This wheel takes the torque into the last pinion of a servo's train: 0.35 N m at stall, and up to 220 rpm when running free.

Positions are from the thrust face above the gear, z up, on the gear's axis.

- Driver: steel pinion of 12 teeth, module 0.3, 20 degrees, shifted out by 0.3 module, 9 mm away; teeth from z = -2.6 to 0.2 mm. Ratio 4:1.
- Seat: the upper end of the last pinion, a 13-tooth spline of module 0.4 turned to 5.5 mm diameter, 2 mm long, above a shoulder.
- The output wheel's top can rise to z = -2.5 mm. The output's hub, 6.8 mm diameter, stands 11 mm away.
- The gear floats 0.2 mm along its pin.
- Greased; joined without glue; 50,000 a year.

Room is short in every direction. Between the thrust face and the output wheel there are 2.5 mm; taking off 0.2 mm of float and 0.3 mm of running gap leaves 2 mm of face.

On that face, 0.35 N m at 7.2 mm is 49 N, and the root stress is 49 / (2 x 0.3 x 0.37) = 220 MPa. Free-cutting brass would have little left for shocks, so the wheel is quenched and tempered steel.

Its 48 teeth, shifted in by 0.3 module, reach 14.8 mm across and pass the output's hub by 0.19 mm.

It stays a plain disc, parted from bar, with a broached socket and hobbed teeth. The socket fits the pinion's own 13 teeth, so they carry the torque; a 0.03 mm press on their outside only has to keep the wheel against its shoulder.

The model, in CadQuery:

```python
"""Wheel 3, drawn upside down: its upper face, the one next to the thrust face, lies on z = 0, and z points down."""

import math
import cadquery as cq

STAGES = [(0.22, 12, 64), (0.3, 12, 48), (0.3, 12, 48), (0.4, 13, 42)]
FACES = [1.5, 1.5, 2, 4]
SHIFT, PRESSURE_ANGLE = 0.3, 20  # pinions are shifted out, wheels in
BACKLASH = [0.04, 0.05, 0.05, 0.032]  # of each stage, half off either gear, for centres as moulded; least in the last stage, which the output feels most
STUB_D = {1: 3.9, 2: 3.9, 3: 5.5}
SOCKET_BORE = {1: 3.4, 2: 3.4, 3: 4.9}
SOCKET_PRESS = {1: 0.08, 2: 0.04, 3: 0.03}  # each wheel is pressed home against its pinion's shoulder


def tip_radius(stage, wheel):
    module, pinion_teeth, wheel_teeth = STAGES[stage]
    return module * (wheel_teeth / 2 + 1 - SHIFT if wheel else pinion_teeth / 2 + 1 + SHIFT)


def polar(radius, degrees):
    return radius * math.cos(math.radians(degrees)), radius * math.sin(math.radians(degrees))


def gear_outline(stage, wheel):
    """Involute teeth of a stage's wheel or pinion, with a tooth on +X."""
    module, teeth, shift = STAGES[stage][0], STAGES[stage][1 + wheel], -SHIFT if wheel else SHIFT
    pressure = math.radians(PRESSURE_ANGLE)
    pitch, tip = module * teeth / 2, tip_radius(stage, wheel)
    base, root = pitch * math.cos(pressure), tip - 2.25 * module
    thickness = module * (math.pi / 2 + 2 * shift * math.tan(pressure)) - BACKLASH[stage] / 2

    def flank(radius, tooth, side):
        roll = math.acos(min(base / radius, 1))
        half = math.degrees(thickness / (2 * pitch) + math.tan(pressure) - pressure - math.tan(roll) + roll)
        return polar(radius, 360 * tooth / teeth + side * half)

    middle = (base + tip) / 2
    outline = cq.Workplane("XY").moveTo(*flank(root, 0, -1))
    for i in range(teeth):
        outline = (
            outline.lineTo(*flank(base, i, -1))
            .threePointArc(flank(middle, i, -1), flank(tip, i, -1))
            .threePointArc(polar(tip, 360 * i / teeth), flank(tip, i, 1))
            .threePointArc(flank(middle, i, 1), flank(base, i, 1))
            .lineTo(*flank(root, i, 1))
            .threePointArc(polar(root, 360 * (i + 0.5) / teeth), flank(root, i + 1, -1))
        )
    return outline.close()


def socket(gear, depth):
    """The splined hole of a compound gear's wheel."""
    stub = cq.Workplane("XY").circle((STUB_D[gear] - SOCKET_PRESS[gear]) / 2).extrude(depth)
    bore = cq.Workplane("XY").circle(SOCKET_BORE[gear] / 2).extrude(depth)
    return gear_outline(gear, False).extrude(depth).intersect(stub).union(bore)


result = gear_outline(2, True).extrude(FACES[2]).cut(socket(3, FACES[2]))
```
